A crimp sleeve squeezes the jacket of a fibre cable, and something inside must keep the jacket from collapsing onto the fibre. That is this part's job.

Measure from the jacket's cut end, positive into the cable. The jacket is 3.0 outside and 2.0 inside. The crimp acts from 0.5 to 3.6 mm and closes the jacket's outside to 2.7. The buffered fibre, 0.9 in diameter, passes through and must slide up to 1 mm whenever the plug is mated. Ahead of the cut end there is 1.4 mm before the next piece, inside a cone that narrows to 3.0 at the jacket.

It is pushed in by hand and must stop at the right depth. We use 200,000 a year, so it should cost next to nothing.

Small, round and needed by the hundred thousand: this suits cold forming. A slug of brass C260 is headed, hollowed and pierced, with little waste.

The tube is 2.0 outside, to fill the jacket, and 1.3 inside. That gives the fibre 0.2 all round and leaves a wall of 0.35 to resist the crimp. It reaches 5.0 into the jacket. The last 0.8 tapers to 1.6 so that it enters easily; the full diameter therefore ends at 4.2, still 0.6 past the crimp.

A rim, 3.0 across and 0.4 thick, stops against the jacket's cut end and sets the depth. It is no wider than the jacket, so it clears the cone ahead, and it leaves 1.0 to the next piece.

The part in FreeCAD (millimetres):

```python
"""Eyelet."""

import FreeCAD as App
import Part
from FreeCAD import Vector

CABLE_D = 3
JACKET_BORE = 2
EYELET_BORE = 1.3
EYELET_L = 5
EYELET_RIM = 0.4


def turned(*outline):
    """Revolves an outline of (x, diameter) about the plug's axis."""
    points = [Vector(x, d / 2, 0) for x, d in outline]
    face = Part.Face(Part.makePolygon(points + points[:1]))
    return face.revolve(Vector(0, 0, 0), Vector(1, 0, 0), 360)


EYELET = [
    (-EYELET_RIM, EYELET_BORE),
    (EYELET_L, EYELET_BORE),
    (EYELET_L, JACKET_BORE - 0.4),
    (EYELET_L - 0.8, JACKET_BORE),
    (0, JACKET_BORE),
    (0, CABLE_D),
    (-EYELET_RIM, CABLE_D),
]

result = turned(*EYELET)
Part.show(result)
```
